The right hip wing of a support vest is a 4 mm stretch fabric strip that bends round the waist, and a 40 mm belt has to be anchored on its outside. Measured from the wing's front tip, the belt lies along the middle for 40 mm. The wing is 52 mm wide there with 18 mm corner radii, starts to bend at about 44 mm over a 40 mm radius, and is bound with tape that laps its face by 6 mm. This part must take the hand-tightened belt's pull without letting the fabric stretch locally, while the wing further back stays elastic; it meets sweat and washing, and 500 are needed a year.

Stitched straight to stretch fabric, the belt would draw out a small patch at its seam. A layer of 1 mm coated cloth does not stretch, so it passes the pull to a larger area.

At the front the cloth follows the wing's outline, 52 mm wide with 18 mm corners, so the binding tape catches its edge in the same seam. It runs back just under 100 mm, well past the belt's 40 mm and round the bend, and widens to 54 mm with the wing. There it ends, and the rest of the wing can stretch. The rear corners have a radius of 2 mm. Laser cutting seals the edges and needs no die for 500 pieces.

The part in CadQuery (millimetres):

```python
"""Wing cover right."""

from math import ceil, degrees

import cadquery as cq

CLOTH_T = 1
WING = [(99, -139, 110), (137, -99, 104), (148, -42, 78)]
WING_FACING = [(40, -38, 0), (1, -0.2, -0.06)]
WING_T = 4
WING_BEND_R = 40
WING_WIDTHS = [52, 52, 53, 54]
CORNER_RADII = [18, 100, 100, 2]
COVER_SHORT = 24  # the cover ends short of the second run's end

# The wing's two flat runs, each facing as nearly as it can the given way
start, knee, end = [cq.Vector(p) for p in WING]
along = [(knee - start).normalized(), (end - knee).normalized()]
before, after = [
    (cq.Vector(f) - a * cq.Vector(f).dot(a)).normalized()
    for f, a in zip(WING_FACING, along)
]

# The roll between them
angle = before.getAngle(after)
centre = knee - (before + after) * (WING_BEND_R / (1 + before.dot(after)))
axis = before.cross(after).normalized()

# The cover lies on the wing, with its first run on the XY plane
flat = cq.Plane(origin=start + before * WING_T, xDir=along[0], normal=before)
axis_start = flat.toLocalCoords(centre)
axis_end = flat.toLocalCoords(centre + axis)
across = axis_end - axis_start
ahead = across.cross(cq.Vector(0, 0, 1))
line = cq.Vector(axis_start.x, axis_start.y, 0)
width = angle * (-axis_start.z + CLOTH_T / 2)


def unrolled(point):
    """Where a point on the second run lies in the cutting pattern."""
    past = point - centre
    return line + ahead * (width + past.dot(axis.cross(after))) + across * past.dot(axis)


# The middle line in the pattern: both ends of each run
a, b = unrolled(knee), unrolled(end - along[1] * COVER_SHORT)
middle = [
    cq.Vector(0, 0, 0),
    cq.Vector(line.dot(ahead) / ahead.x, 0, 0),
    a + (b - a) * (((line - a).dot(ahead) + width) / (b - a).dot(ahead)),
    b,
]

# The pattern's two edges, for a width at each point of the middle line
heads = [(q - p).normalized() for p, q in zip(middle, middle[1:])]
port, starboard = [], []
for point, back, on, w in zip(middle, heads[:1] + heads, heads + heads[-1:], WING_WIDTHS):
    mitre = (back + on).normalized()
    side = cq.Vector(-mitre.y, mitre.x, 0) * (w / 2 / mitre.dot(on))
    port.append(point + side)
    starboard.append(point - side)

# The cutting pattern, with a radius at each corner
corners = [(p.x, p.y) for p in starboard + port[::-1]]
blank = cq.Workplane("XY").polyline(corners).close().extrude(CLOTH_T)
for (x, y), radius in zip(corners, CORNER_RADII + CORNER_RADII[::-1]):
    corner = cq.selectors.NearestToPointSelector((x, y, CLOTH_T / 2))
    blank = blank.edges(corner).fillet(radius)

# The flat runs on both sides of the roll
fold = cq.Workplane(cq.Plane(origin=line, xDir=across, normal=ahead))
first_run = blank.intersect(fold.rect(400, 400).extrude(-400))
second_run = (
    blank.intersect(fold.workplane(offset=width).rect(400, 400).extrude(400))
    .translate(ahead * -width)
    .rotate(axis_start, axis_end, degrees(angle))
)

# The roll, lofted through sections of the pattern
steps = max(ceil(degrees(angle) / 10), ceil(width / 3), 4)
sections = []
for step in range(steps + 1):
    past = ahead * (width * step / steps)
    at = line + past + cq.Vector(0, 0, CLOTH_T / 2)
    cut = blank.val().intersect(cq.Edge.makeLine(at - across * 200, at + across * 200))
    ends = sorted((v.Center() - past for v in cut.Vertices()), key=across.dot)
    p, q = ends[0], ends[-1]
    section = cq.Wire.makePolygon(
        [
            cq.Vector(p.x, p.y, 0),
            cq.Vector(q.x, q.y, 0),
            cq.Vector(q.x, q.y, CLOTH_T),
            cq.Vector(p.x, p.y, CLOTH_T),
        ],
        close=True,
    )
    sections.append(section.rotate(axis_start, axis_end, degrees(angle) * step / steps))
roll = cq.Workplane(obj=cq.Solid.makeLoft(sections))

# One solid of the three, whose ends meet at the seams
seams = [cq.Face.makeFromWires(s).Center() for s in (sections[0], sections[-1])]
faces = [
    face
    for piece in (first_run, roll, second_run)
    for face in piece.faces().vals()
    if all((face.Center() - seam).Length > 0.01 for seam in seams)
]
cover_left = cq.Workplane(obj=cq.Solid.makeSolid(cq.Shell.makeShell(faces)))

result = cover_left.mirror("XZ")
```
